A small indoor quadcopter needs a shell that keeps its propellers off walls and people, and that it stands on. Datum: the floor, under the middle of the motor square; x forward, z up, in mm.
- Propellers: 63 across, at (±41, ±41), tips between z 15.6 and 17.6.
- A 20 N bump from any side must not reach a blade.
- Main plate above, underside at z 30.5, with blind holes 2.2 wide and 1.5 deep at (4, ±27.2).
- M2 threads face down at (73.4, ±13.5), z 20.7, and (-65.2, ±8.3), z 20.5.
- Hexagon posts, 4 across flats, at (0, ±27.2), tops at z 29; their screws come from above and must not turn them.
- Two covers below are opened often: M2 screws at (±32.3, 0), seat z 11.5, and (-64, 0), seat z 12.8. The rear cover's front end bears up against the shell at x -37.2, z 12.8.
- Between the propellers: a transmitter 33.5 square up to z 16, above it a controller 37 square (41 over the tabs on its edges), turned 45°, underside at z 25.1, and motor wires coming in along the diagonals.
- A camera above the nose sends its lead back along the middle; an antenna's lead passes up through the shell at (-58.2, 0).
- 3,000 a year.

Bumps call for a tough plastic that springs back, and four rings brace each other best in one piece: a polycarbonate moulding. The bores are 33.4 mm in radius at the bottom and leave at least 2.1 mm at the blade tips. I estimate that 20 N moves the softest side by 1.3 mm, still to be tested.

Each bore flares to 35.4 mm at the top, as an air intake and as draft. The 1.5 mm wall swells outside into a lip that stiffens it. Fins under the rings and the side walls make six feet.

Between the rings, a bay holds the electronics, with a 16 mm notch for the wires under each arm. A tower on each side reaches the main plate. Its peg finds the plate's hole, and funnel-shaped cheeks under its roof keep the hexagon post from turning. The covers are opened often, so their three bosses take heat-set brass inserts. Plain screw holes are 2.4 mm, to absorb the scatter of shrinkage.

CAD program (FreeCAD, mm):

```python
"""Guard."""

import math
import FreeCAD as App
import Part
from FreeCAD import Vector

MOTOR_XY = 41
CORNERS = [(1, 1), (1, -1), (-1, -1), (-1, 1)]  # front left, front right, rear right, rear left
MOTORS = [(sx * MOTOR_XY, sy * MOTOR_XY) for sx, sy in CORNERS]
SIDES = (1, -1)
PLATE_Z, PLATE_T = 30.5, 2.5
TOP = PLATE_Z + PLATE_T
DRAFT = 1
LEAD_IN = 0.3
M2_CLEAR = 2.2
M2_MOULDED = 2.4  # holes in guard and covers take up the scatter of their shrinkage
INSERT_D, INSERT_L, INSERT_BOSS_D = 3, 4, 6.4
STANDOFF_AF = 4
TAIL_STANDOFF = 10
TOWER_Y = 27.2
TAIL_X, TAIL_Y = -65.2, 8.3
CAGE_Y = 13.5
NOSE_X = 73.4
BELLY_X, LID_X = 32.3, -64
PEG_X = 4
PEG_D = 1.9
PEG_H = 1.2
RING_Z, DECK_Z, DECK_T, GUARD_PARTING = 11.5, 20, 1.5, 19.2
RING_BORE = [(33.4, RING_Z), (33.65, 17.2, 10), (35.4, DECK_Z)]  # the bell mouth, (radius, z)
RING_BACK = [(34.9, RING_Z), (35.2, 16.2, 3), (37.75, 17.8)]  # it swells into a lip that stiffens the ring
RING_R, RING_FLAT = 37.8, 37.3
WAIST_BLEND, TAIL_BLEND, BLEND_W = 49, 72, 2.8  # radii by which the lip runs on from ring to ring
NOSE_BLEND, NOSE_BLEND_AT, NOSE_BLEND_ARC = 8.2, (83, 22.8), (156, 59)
WAIST_Y, WAIST_R, TAIL_END, TAIL_R = 67.9, 90, 70.3, 150  # the hollow walls between neighbouring rings
WAIST_WALL = (1.9, 1.1)  # thickness at the deck and at the floor
WEB_WINDOW = [(0, 48, 2.6), (7.6, 63.6, 1.5), (-7.6, 63.6, 1.5)]
SIDE_FOOT, INNER_FOOT, INNER_FOOT_ANGLE = (8, 3.8), (5.5, 2.2), 16.5  # half widths at the ring and at the floor
NOSE = [(78, 16, 3), (71.6, 25, 0)]
NOSE_WALL, NOSE_LOW, NOSE_TOP = 1.6, 13.6, 20.7
NOSE_RIB, NOSE_RIB_T = [(71.4, 6, 20), (68.8, 21, 0)], (1.7, 1.4)  # its middle line; thickness at the deck and at the edge
NOSE_WINDOW = [(58.3, 6, 1.5), (65.6, 12.2, 1.5), (69.2, 12.2, 1), (70.3, 6, 20)]
BAY_END, BAY_WALL_TOP, BAY_SLOPE_X, BAY_WALL = 28, 27, 17, 1.4
TOWER = [(30.4, PLATE_Z), (35, 21.6, 5), (41, DECK_Z)]  # outer face, (y, z)
TOWER_ROOM = [(29.4, PLATE_Z - 1.5), (34, 20.2, 5), (41, DECK_Z - DECK_T)]
TOWER_FROM, TOWER_ROOF = 24.8, PLATE_Z - TOWER_ROOM[0][1]
TOWER_SOCKET = (3.6, 1.6)  # half width and depth of the cheeks that keep a side standoff from turning
WIRE_NOTCH, WIRE_NOTCH_Z = 16, 23  # in the bay's wall under each arm
CHANNEL_RIB = (29, 55, 4.3, 1.1, 1.6)  # from x, to x, y, width, height
BOSS_D, BOSS_SEAT = 5.4, 16.4
COAX_HOLE, COAX_HOLE_X = 3, -58.2
LID_T = 1.3
LID_STOP = (-37.2, 4.5, 1.3)
UP = Vector(0, 0, 1)
XY = App.Placement()
XZ = App.Placement(Vector(), App.Rotation(Vector(1, 0, 0), 90))
YZ = App.Placement(Vector(), App.Rotation(Vector(1, 1, 1), 120))


def lean(height, angle=DRAFT):
    return height * math.tan(math.radians(angle))


def polar(radius, angle):
    return radius * math.cos(math.radians(angle)), radius * math.sin(math.radians(angle))


def both_y(half):
    """A row of points and its mirror image in y, as one closed outline."""
    return [*half, *((p[0], -p[1], *p[2:]) for p in reversed(half) if p[1])]


def other_x(row):
    return [(-p[0], *p[1:]) for p in reversed(row)]


def both_x(half):
    return [*half, *other_x([p for p in half if p[0]])]


def offset(plane, distance):
    """The plane moved along its normal."""
    return plane * App.Placement(Vector(0, 0, distance), App.Rotation())


def spin(shape, angle):
    """A copy turned about the z axis."""
    return shape.rotated(Vector(), UP, angle)


def outline(points, plane=XY):
    """The wire through a closed row of (x, y) or (x, y, corner radius)."""
    at, corners = [plane.multVec(Vector(p[0], p[1], 0)) for p in points], []
    for k, p in enumerate(points):
        radius = p[2] if len(p) > 2 else 0
        if not radius:
            corners.append((at[k], None, at[k]))
            continue
        back = (at[k - 1] - at[k]).normalize()
        on = (at[(k + 1) % len(at)] - at[k]).normalize()
        half = back.getAngle(on) / 2
        reach = radius / math.tan(half)
        mid = at[k] + (back + on).normalize() * (radius / math.sin(half) - radius)
        corners.append((at[k] + back * reach, mid, at[k] + on * reach))
    edges = []
    for (a, mid, b), following in zip(corners, corners[1:] + corners[:1]):
        if mid is not None:
            edges.append(Part.Arc(a, mid, b).toShape())
        edges.append(Part.LineSegment(b, following[0]).toShape())
    return Part.Wire(edges)


def turned(rows):
    """A solid of revolution about z from a closed row of (radius, z)."""
    return Part.Face(outline(rows, XZ)).revolve(Vector(), UP, 360)


def prism(points, plane, half):
    """An outline drawn through, half to each side of its plane."""
    normal = plane.Rotation.multVec(UP)
    return Part.Face(outline(points, offset(plane, -half))).extrude(normal * (2 * half))


def frustum(low, z0, high, z1):
    return Part.makeLoft([outline(low, offset(XY, z0)), outline(high, offset(XY, z1))], True, True)


def pocket(x0, x1, half, z0, z1, angle=DRAFT):
    """A box that narrows from z0 to z1 by the draft."""
    d = lean(abs(z1 - z0), angle)
    return frustum(both_y([(x1, half), (x0, half)]), z0, both_y([(x1 - d, half - d), (x0 + d, half - d)]), z1)


def taper(x, y, d, z0, z1, angle=DRAFT):
    """A round boss or core of diameter d at z0 that narrows to z1."""
    height = abs(z1 - z0)
    return Part.makeCone(d / 2, d / 2 - lean(height, angle), height, Vector(x, y, z0), Vector(0, 0, 1 if z1 > z0 else -1))


PEGS = both_y([(PEG_X, TOWER_Y)])


def ring_solid(bore):
    """One ring of the guard, still filled, or the bell mouth inside it."""
    if bore:
        return turned(RING_BORE + [(RING_BORE[2][0] + lean(12), DECK_Z + 12), (0, DECK_Z + 12), (0, -1), (RING_BORE[0][0] + lean(RING_Z + 1), -1)])
    return turned([(0, DECK_Z), (RING_FLAT, DECK_Z), (RING_R, GUARD_PARTING), *RING_BACK[::-1], (0, RING_Z)])


def lip_blend(centre, radius, start, sweep):
    """A length of lip that curves about a centre outside the guard."""
    under = DECK_Z - DECK_T
    centre = Vector(centre[0], centre[1], 0)
    plane = App.Placement(centre, App.Rotation(UP, start)) * XZ
    profile = outline([(radius + 0.03, under), (radius, GUARD_PARTING), (radius + RING_R - RING_FLAT, DECK_Z), (radius + BLEND_W, DECK_Z), (radius + BLEND_W, under)], plane)
    return Part.Face(profile).revolve(centre, UP, sweep)


def ring_blend(radius):
    """The lip between the two left rings; it dips 0.1 into each."""
    reach = radius + RING_R - 0.1
    half = math.degrees(math.asin(MOTOR_XY / reach))
    return lip_blend((0, MOTOR_XY + polar(reach, half)[0]), radius, 270 - half, 2 * half)


def hollow_wall(reach, radius, span, foot=None):
    """The wall that bridges two rings: it crosses +y at reach and curves about a centre outside."""
    top, low = WAIST_WALL
    slim = (top - low) / 2
    centre = Vector(0, reach + radius, 0)
    profile = Part.Face(outline([(reach - 0.6, DECK_Z), (reach, GUARD_PARTING), (reach - slim, 0), (reach - top + slim, 0), (reach - top, GUARD_PARTING), (reach - top, DECK_Z)], YZ))
    wall = profile.rotated(centre, UP, -20).revolve(centre, UP, 40)
    keep = [(span, DECK_Z + 1), (span, RING_Z)] + ([(foot[0], RING_Z, 2.5), (foot[1], 0, 1.8)] if foot else [])
    return wall.common(prism(both_x(keep), offset(XZ, -reach), 10))


def inner_foot():
    """A fin under a ring's wall, about the ring's axis, on its -y side."""
    slim = lean(RING_Z)
    foot = turned([RING_BORE[0], (RING_BORE[0][0] + slim, 0), (RING_BACK[0][0] - slim, 0), RING_BACK[0]])
    return foot.common(prism(both_x([(INNER_FOOT[0], RING_Z), (INNER_FOOT[1], 0, 1.8)]), offset(XZ, MOTOR_XY - 7), 5))


def bay_solid(inset):
    """The bay between the four rings above the deck, with a tower on each side; inset gives the room in it."""
    tower = TOWER_ROOM + [(TOWER_ROOM[-1][0], DECK_Z - 3)] if inset else TOWER
    bay = prism(both_x(tower), YZ, BAY_END)
    for x, y in MOTORS:
        bay = bay.cut(taper(x, y, 2 * (RING_BORE[2][0] + inset + lean(12) + 0.1), DECK_Z + 12, DECK_Z - 4))
    return bay


def bay_crown():
    """What is kept of the bay's walls: low under the arms, full height at the towers."""
    crown = prism(both_x([(BAY_END, DECK_Z - 4), (BAY_END, DECK_Z), (BAY_SLOPE_X, BAY_WALL_TOP)]), XZ, 42)
    for side in SIDES:
        crown = crown.fuse(prism([(side * (TOWER_FROM - 1.4), BAY_WALL_TOP), (side * TOWER_FROM, PLATE_Z), (side * 42, PLATE_Z), (side * 42, BAY_WALL_TOP)], YZ, 14))
    crown = crown.removeSplitter()
    for turn in range(45, 360, 90):
        crown = crown.cut(spin(pocket(15, 30, WIRE_NOTCH / 2 + 0.5, BAY_WALL_TOP + 1, WIRE_NOTCH_Z, 6), turn))
    return crown


def tower_cheek():
    """One of two under a tower's roof, about the standoff's axis: its funnel-shaped notch takes a corner of the standoff."""
    (half, deep), roof = TOWER_SOCKET, PLATE_Z - TOWER_ROOF

    def plan(play, slim):
        corner, reach = (STANDOFF_AF + play) / math.sqrt(3), 1.5 - slim
        flank = corner - lean(reach, 30)
        return [(flank, -reach), (half - slim, -reach), (half - slim, 3.4), (flank, 3.4), (flank, reach), (corner, 0)]

    return frustum(plan(0.1, 0), roof + 0.1, plan(0.1 + 2 * LEAD_IN, lean(deep)), roof - deep)


def insert_bore(beyond):
    """The seat of a heat-set insert, from z = 0 up: lead-in, shoulder, and room for the screw's tip."""
    r = INSERT_D / 2
    return turned([(0, 0), (r + LEAD_IN, 0), (r, LEAD_IN), (r, INSERT_L), (M2_CLEAR / 2, INSERT_L), (M2_CLEAR / 2, INSERT_L + beyond), (0, INSERT_L + beyond)])


def guard_bosses():
    """Places of the bosses: those that take a screw from below, and those with an insert."""
    through = [(x, side * y, top) for x, y, top in ((NOSE_X, CAGE_Y, NOSE_TOP), (TAIL_X, TAIL_Y, PLATE_Z - TAIL_STANDOFF)) for side in SIDES]
    return through, [(BELLY_X, RING_Z), (-BELLY_X, RING_Z), (LID_X, RING_Z + LID_T)]


def make_deck():
    under = DECK_Z - DECK_T

    def plate(points):
        return Part.Face(outline(points, offset(XY, under))).extrude(Vector(0, 0, DECK_T))

    def disc(x, y, radius):
        return Part.makeCylinder(radius, DECK_T, Vector(x, y, under))

    width = 2 * WAIST_Y + 6
    deck = Part.makeBox(44, width, DECK_T, Vector(-22, -width / 2, under))
    deck = deck.fuse(plate(both_y([(NOSE[0][0] - 0.7, NOSE[0][1] - 0.3, 2.5), (NOSE[1][0] - 0.7, NOSE[1][1] - 0.3), (-TAIL_END - 2, NOSE[1][1] - 0.3)])))
    deck = deck.removeSplitter()
    cuts = [disc(0, side * (WAIST_Y + WAIST_R), WAIST_R + 1) for side in SIDES]
    cuts.append(disc(-TAIL_END - TAIL_R, 0, TAIL_R + 1))
    cuts += [disc(x, y, RING_FLAT - 0.4) for x, y in MOTORS]
    cuts += [plate([(x, side * y, r) for x, y, r in WEB_WINDOW]) for side in SIDES]
    cuts.append(plate(both_y(NOSE_WINDOW)))
    cuts.append(disc(COAX_HOLE_X, 0, COAX_HOLE / 2))
    for tool in cuts:
        deck = deck.cut(tool)
    return deck


def make_guard():
    under = DECK_Z - DECK_T
    through, inserts = guard_bosses()
    # deck between the rings, with the side webs' windows and the window under the camera
    guard = make_deck()
    # side walls with their feet, tail wall, nose bar and its cross rib
    waist = hollow_wall(WAIST_Y, WAIST_R, 24, SIDE_FOOT)
    guard = guard.fuse([waist, spin(waist, 180), spin(hollow_wall(TAIL_END, TAIL_R, 27), 90)])
    guard = guard.fuse(nose_bar())
    waist, nose = ring_blend(WAIST_BLEND), lip_blend(NOSE_BLEND_AT, NOSE_BLEND, *NOSE_BLEND_ARC)
    guard = guard.fuse([waist, spin(waist, 180), spin(ring_blend(TAIL_BLEND), 90), nose, nose.mirror(Vector(), Vector(0, 1, 0))])
    root, edge = (both_y([(x + t / 2, y, r) for x, y, r in NOSE_RIB] + [(x - t / 2, y, r) for x, y, r in NOSE_RIB[::-1]]) for t in NOSE_RIB_T)
    guard = guard.fuse(frustum(edge, NOSE_LOW, root, under + 0.5))
    # bay walls and towers
    guard = guard.fuse(bay_solid(0).common(bay_crown()))
    for x, y, top in through:
        guard = guard.fuse(taper(x, y, BOSS_D, under + 0.5, BOSS_SEAT))
        guard = guard.fuse(taper(x, y, BOSS_D, under + 0.5, top))
    for x, z in inserts:
        guard = guard.fuse(taper(x, 0, INSERT_BOSS_D, under + 0.5, z))
    x0, x1, y, wide, high = CHANNEL_RIB
    for side in SIDES:
        guard = guard.fuse(Part.makeBox(x1 - x0, wide, high + 0.5, Vector(x0, side * y - wide / 2, DECK_Z - 0.5)))
    x, y, thick = LID_STOP
    for side in SIDES:
        stop = pocket(x - thick / 2, x + thick / 2, 1.2, under + 0.5, RING_Z + LID_T, 0.6)
        guard = guard.fuse(stop.translated(Vector(0, side * (y + 1.2), 0)))
    # the four rings, and the fins under them
    ring, mouth, fin = ring_solid(False), ring_solid(True), inner_foot()
    for sx, sy in CORNERS:
        # the ring's seam lies within the side wall
        guard = guard.fuse(spin(ring, sy * (90 + 37 * sx)).translated(Vector(sx * MOTOR_XY, sy * MOTOR_XY, 0)))
    for x, y in MOTORS:
        guard = guard.cut(mouth.translated(Vector(x, y, 0)))
    for sx, sy in CORNERS:
        foot = spin(fin, 90 - 90 * sy + sx * sy * INNER_FOOT_ANGLE)
        guard = guard.fuse(foot.translated(Vector(sx * MOTOR_XY, sy * MOTOR_XY, 0)))
    guard = guard.cut(bay_solid(BAY_WALL))
    cheek = tower_cheek()
    cheeks = [c.translated(Vector(0, TOWER_Y, 0)) for c in (cheek, cheek.mirror(Vector(), Vector(1, 0, 0)))]
    guard = guard.fuse(cheeks + [spin(c, 180) for c in cheeks])
    peg = turned([(0, 0), (PEG_D / 2, 0), (PEG_D / 2, PEG_H - LEAD_IN), (PEG_D / 2 - LEAD_IN, PEG_H), (0, PEG_H)])
    guard = guard.fuse([peg.translated(Vector(x, y, PLATE_Z)) for x, y in PEGS])
    for x, y in [(x, y) for x, y, _ in through] + [(0, side * TOWER_Y) for side in SIDES]:
        guard = guard.cut(Part.makeCylinder(M2_MOULDED / 2, TOP, Vector(x, y, 0)))
    for x, z in inserts:
        guard = guard.cut(insert_bore(1.6).translated(Vector(x, 0, z)))
    return guard.removeSplitter()


def nose_bar():
    def plan(back):
        (x0, y0, r), (x1, y1, _) = NOSE
        return both_y([(x0 - back, y0 - back * 0.3, r - back), (x1 - back * 1.2, y1), (60, y1)])

    slim = lean(GUARD_PARTING - NOSE_LOW, 2)
    bar = frustum(plan(slim), NOSE_LOW, plan(0), GUARD_PARTING)
    bar = bar.fuse(frustum(plan(0), GUARD_PARTING, plan(0.6), DECK_Z)).removeSplitter()
    return bar.cut(frustum(plan(NOSE_WALL - slim), NOSE_LOW, plan(NOSE_WALL), DECK_Z))


result = make_guard()
Part.show(result)
```
